- **Job:** right-hand longitudinal of a spray drone's frame, joining the front and rear crossmembers.
- **Datum:** centre of the front end; x forward along the beam, z up, square to it.
- **Ends:** both butt squarely on flat webs, 601.3 mm apart; the beam slopes down 16.7° to the rear. The front web leaves the bottom 15 mm of the beam's end uncovered, the rear web the top 13 mm. Two M8 screws enter each end along x, at z = ±9.
- **Inner face,** 13 mm from the centre: battery guide, M4 at x/z -64.9/21, -120.3/21, -77.5/-21, -132.9/-21.
- **Outer face,** 13 mm from the centre: load-cell plate, M4 at x -160.2, -233.3, -275.1, z 20. Arm cradles, M4 at -129.7/-3, -144.5/3, -432.4/-3, -447.2/3.
- **Underside:** cable clips, M4 at x -190.3, -289.4, -388.6.
- **Load:** up to 390 N m of upward bending at full thrust.
- **Environment:** spray chemicals, daily hosing.
- **Number:** 20,000 a year.

Everything sits on flat faces along one straight line, and the ends need screws along the axis. That points to an extrusion in 6063-T6, sawn, drilled in a jig and powder coated.

The section is 26 × 68 mm with 4 mm outer walls. The width follows from the two mounting faces; I put the height where it works against bending. Its section modulus is about 10,900 mm³, so 390 N m gives 36 MPa, far below yield.

Two inner webs carry round screw ports at z = ±9. They come free with the die, and the M8 threads are tapped straight into them, 22 mm deep, so no end plates are needed. The webs also divide the section into three cells, which keeps the tall side walls from buckling or denting.

All M4 holes are tapped into the 4 mm wall, which gives nearly six turns of thread.

Hose water and chemicals that get in at the ends run down to the rear web. Without drains they would stand in the cells, where the powder doesn't reach; the lower cell alone could hold nearly 0.2 L. So each cell has a 5 mm drain hole through the inner side wall at x = -595, just above its floor: at z = 13, -5 and -27. The screw ports stand up in the floors of the upper and middle cells and part each into two gutters, so these two have the same hole through the outer side wall too, at z = 13 and -5. Each is drilled from its own side, through the wall only: a drill run right across would cut into the M8 threads. Below the holes, a puddle about 2 mm deep stays in the corner against the web.

Drains and M8 threads together lower the section modulus there to about 10,100 mm³, so 390 N m gives 39 MPa. Even three times that, at the edge of a hole, is 117 MPa, against a yield of 170 MPa.

The part in FreeCAD (millimetres):

```python
"""Beam right."""

import math
import FreeCAD as App
import Part
from FreeCAD import Vector

FRONT, REAR = 1, -1
RIGHT, LEFT = -1, 1
TILT, FOLD_Y = 5.5, 228
FOLD_AT = {FRONT: (400, 826), REAR: (-262, 643)}
STOWED = {FRONT: 8, REAR: 7}
BEAM_Y, BEAM_WIDE, BEAM_HIGH, BEAM_WALL, BEAM_SLOPE, BEAM_PORT, BEAM_END = 188, 26, 68, 4, 16.7, 9, (-42, -10)
CELL_X = 108
CLIP_X = (-15, 80, 175)
ARM_OFFSET = 20
COLLAR_X = {FRONT: 162, REAR: 186}
PITCH = {3: 0.5, 4: 0.7, 5: 0.8, 6: 1, 8: 1.25, 10: 1.5}
X = Vector(1, 0, 0)
Y = Vector(0, 1, 0)
Z = Vector(0, 0, 1)
XY = App.Placement()
YZ = App.Placement(Vector(), App.Rotation(Vector(1, 1, 1), 120))
XZ = App.Placement(Vector(), App.Rotation(X, 90))


def sin(angle):
    return math.sin(math.radians(angle))


def cos(angle):
    return math.cos(math.radians(angle))


def tan(angle):
    return math.tan(math.radians(angle))


def polar(r, angle):
    return r * cos(angle), r * sin(angle)


def outline(points):
    return Part.Face(Part.makePolygon(points + points[:1]))


def pad(points, start, end):
    """Extrudes a (y, z) outline along x from start to end."""
    return outline([Vector(start, y, z) for y, z in points]).extrude(Vector(end - start, 0, 0))


def bore(at, along, d, depth, kind="drill"):
    """A machined hole: drilled or tapped to this depth, with its drill's point."""
    r, core, deep = d / 2, d / 2, depth
    if kind == "tap":
        core = round(d - PITCH[d] + 0.01, 1) / 2
        deep = depth + 2.5 * PITCH[d]
    points = [(0, 0), (r, 0), (r, depth)]
    if deep > depth:
        points += [(core, depth), (core, deep)]
    points.append((0, deep + 0.6 * core))
    tool = outline([Vector(x, 0, z) for x, z in points]).revolve(Vector(), Z, 360)
    tool.Placement = App.Placement(at, App.Rotation(Z, along))
    return tool


def bores(spots, start, end, d, kind="drill", on=XY):
    along = way(on, Z) * math.copysign(1, end - start)
    return [bore(spot(on, x, y, start), along, d, abs(end - start), kind) for x, y in spots]


def spot(frame, *point):
    return frame.multVec(Vector(*point))


def way(frame, direction):
    return frame.Rotation.multVec(direction)


def channel_frame(end):
    return App.Placement(Vector(FOLD_AT[end][0], 0, FOLD_AT[end][1]), App.Rotation(Y, TILT + (0 if end == FRONT else 180)))


def corner_frame(end, side):
    return channel_frame(end) * App.Placement(Vector(0, side * FOLD_Y, 0), App.Rotation(X, 180 if side == LEFT else 0))


def upright_frame(end, side):
    return App.Placement(Vector(FOLD_AT[end][0], side * FOLD_Y, FOLD_AT[end][1]), App.Rotation(Y, TILT))


def root_frame(end, side):
    return corner_frame(end, side) * App.Placement(Vector(), App.Rotation(Z, STOWED[end] - 180))


def tube_frame(end, side, x):
    return root_frame(end, side) * App.Placement(Vector(x, ARM_OFFSET, 0), App.Rotation())


BEAM = App.Placement(spot(channel_frame(FRONT), BEAM_END[0], 0, BEAM_END[1]), App.Rotation(Y, -BEAM_SLOPE))
BEAM_LENGTH = -spot(BEAM.inverse() * channel_frame(REAR), BEAM_END[0], 0, BEAM_END[1]).x


def beam_height(x, above=0):
    return BEAM.Base.z + (x - BEAM.Base.x) * tan(BEAM_SLOPE) + above / cos(BEAM_SLOPE)


def beam_section():
    """The outline and the voids: three cells, and two screw ports in the webs between them."""
    w, h, core = BEAM_WIDE / 2 - BEAM_WALL, BEAM_HIGH / 2 - BEAM_WALL, 6
    cell = [(-w, BEAM_PORT + 1.2), (-core, BEAM_PORT + 1.2), (-core + 2.5, BEAM_PORT + core), (core - 2.5, BEAM_PORT + core), (core, BEAM_PORT + 1.2), (w, BEAM_PORT + 1.2), (w, h), (-w, h)]
    middle = [(-w, 1.2 - BEAM_PORT), (-core, 1.2 - BEAM_PORT), (-core + 2.5, core - BEAM_PORT), (core - 2.5, core - BEAM_PORT), (core, 1.2 - BEAM_PORT), (w, 1.2 - BEAM_PORT)]
    ports = [[(x, z + k * BEAM_PORT) for x, z in (polar(3.3, 30 * n) for n in range(12))] for k in (-1, 1)]
    skin = [(i * (BEAM_WIDE / 2 - a), j * (BEAM_HIGH / 2 - b)) for i, j, ab in ((1, 1, 0), (-1, 1, 1), (-1, -1, 0), (1, -1, 1)) for a, b in (((0, 1.5), (1.5, 0)), ((1.5, 0), (0, 1.5)))[ab]]
    return skin, [cell, [(y, -z) for y, z in cell], middle + [(y, -z) for y, z in middle[::-1]], *ports]


GUIDE_SCREWS = [(x, beam_height(x, above)) for x in (236, 289) for above in (-21, 21)]
CELL_PLATE_SCREWS = [(x, beam_height(x, 20)) for x in (CELL_X - 20, CELL_X + 20, CELL_X + 90)]


def cradle_seat(end):
    """The beam's outer face at a cradle's screws, seen from the collar of the right arm."""
    back, face = tube_frame(end, RIGHT, COLLAR_X[end]).inverse(), -BEAM_Y - BEAM_WIDE / 2
    a, b = (spot(back, x, face, beam_height(x)) for x in (0, 1))
    x_dir, z_dir = way(back * upright_frame(end, RIGHT), X), way(back, Vector(0, -1, 0))
    return App.Placement(a + (b - a) * ((1.5 - a.x) / (b.x - a.x)), App.Rotation(x_dir, z_dir.cross(x_dir), z_dir, "ZXY"))


CRADLE_SCREWS = [(-8, 0), (8, 0)]
DRAIN_X, DRAIN_D, INNER_DRAINS, OUTER_DRAINS = -595, 5, (13, -5, -27), (13, -5)  # at the cells' low end, just above their floors


def beam_holes():
    """Of the right beam, whose front end is at x = 0."""
    to_beam = (App.Placement(Vector(0, -BEAM_Y, 0), App.Rotation()) * BEAM).inverse()
    inner, outer = -BEAM_Y + BEAM_WIDE / 2, -BEAM_Y - BEAM_WIDE / 2
    ports = [(0, k * BEAM_PORT) for k in (-1, 1)]
    holes = bores(ports, 0, -22, 8, "tap", YZ) + bores(ports, -BEAM_LENGTH, 22 - BEAM_LENGTH, 8, "tap", YZ)
    holes += bores(GUIDE_SCREWS, -inner, -inner + 7, 4, "tap", to_beam * XZ) + bores(CELL_PLATE_SCREWS, -outer, -outer - 8, 4, "tap", to_beam * XZ)
    for end in (FRONT, REAR):
        holes += bores(CRADLE_SCREWS, 0, -7, 4, "tap", to_beam * tube_frame(end, RIGHT, COLLAR_X[end]) * cradle_seat(end))
    # The drains go through the side walls only, clear of the M8 threads
    face, deep = BEAM_WIDE / 2, BEAM_WALL + 1
    holes += bores([(DRAIN_X, z) for z in INNER_DRAINS], -face, deep - face, DRAIN_D, on=XZ) + bores([(DRAIN_X, z) for z in OUTER_DRAINS], face, face - deep, DRAIN_D, on=XZ)
    return holes + bores([((x - BEAM.Base.x) / cos(BEAM_SLOPE), 0) for x in CLIP_X], -BEAM_HIGH / 2, 7 - BEAM_HIGH / 2, 4, "tap")


skin, voids = beam_section()
beam = pad(skin, -BEAM_LENGTH, 0)
beam = beam.cut([pad(void, -BEAM_LENGTH, 0) for void in voids])
beam = beam.cut(beam_holes())

result = beam.removeSplitter()
Part.show(result)
```
